This is the red end pane of a light bar on an outdoor robot's nose. Measure from the middle of the bar, with y up.

The bar's mouth is a round-ended opening, 271 × 52. A divider 2 thick parts this pane from the clear one beside it. The divider crosses the centre line at x = 64 and leans 15° toward the middle at the top. The pane fills the mouth from there to the round end. It rests on a ledge 1.5 to 2 wide; the divider's top is 3 above that ledge, and a trim strip lies flat across both. The light sources are on a board 8.4 behind the pane and shouldn't show as dots.

It must keep water out and bear sun and stones. 60 a year.

The outline is flat, so I cut it by laser from light-diffusing (opal) red acrylic sheet, which bears sun well and leaves the laser with a smooth edge. A thickness of 3 mm brings its face level with the divider, as the trim strip needs.

The edge stays 0.3 mm inside the mouth and off the divider. That is enough to drop the pane in without force, and the adhesive on the ledge and the divider's side fills the gap and seals it. The inner edge follows the divider's 15° lean, so the pane fits only one way round.

The opal sheet blurs the light sources, as it scatters their light over the whole face. It also passes less light than plain red sheet. The same laser engraves upright flutes across the outer face, 0.3 mm wide and deep and 3 mm apart, to match those of the clear pane. They need no tool and take only a tenth of the thickness, but they also cover only a tenth of the face. In plain red sheet, the sources would still show as dots through the 2.7 mm between them.

I ask the board's designer to set the sources behind this pane no more than 8 mm apart, about their distance from it, so that their light overlaps there. A piece of the sheet should first be held 8.4 mm in front of the lit board, as that is a short way for the light to spread.

The part in CadQuery (millimetres):

```python
"""Red lens, of opal acrylic that blurs the light sources. Its flutes only match the clear lens."""

import math
import cadquery as cq

FAR = 400  # beyond every piece
LAMP_MOUTH = (271, 52)
LENS_T = 3
LENS_GAP = 0.3
DIVIDER_Y, DIVIDER_LEAN, DIVIDER_W = 64, 15, 2
FLUTE_PITCH = 3
FLUTE = 0.3


def lens_pane(t):
    length, width = (size - 2 * LENS_GAP for size in LAMP_MOUTH)
    r = width / 2
    lean = math.radians(DIVIDER_LEAN)
    edge = DIVIDER_Y + (DIVIDER_W / 2 + LENS_GAP) / math.cos(lean)
    shift = r * math.tan(lean)
    return (
        cq.Workplane("XY")
        .moveTo(edge + shift, -r)
        .lineTo(length / 2 - r, -r)
        .threePointArc((length / 2, 0), (length / 2 - r, r))
        .lineTo(edge - shift, r)
        .close()
        .extrude(t)
    )


def flutes(pane):
    """Where the flutes cross a lens, along x."""
    box = pane.val().BoundingBox()
    return [k * FLUTE_PITCH for k in range(math.ceil((box.xmin + 1) / FLUTE_PITCH), math.floor((box.xmax - 1) / FLUTE_PITCH) + 1)]


t = LENS_T
pane = lens_pane(t)

grooves = (
    cq.Workplane("XY", origin=(0, 0, t - FLUTE))
    .pushPoints([(x, 0) for x in flutes(pane)])
    .rect(FLUTE, FAR)
    .extrude(FLUTE)
)
lens = pane.cut(grooves)

result = lens
```
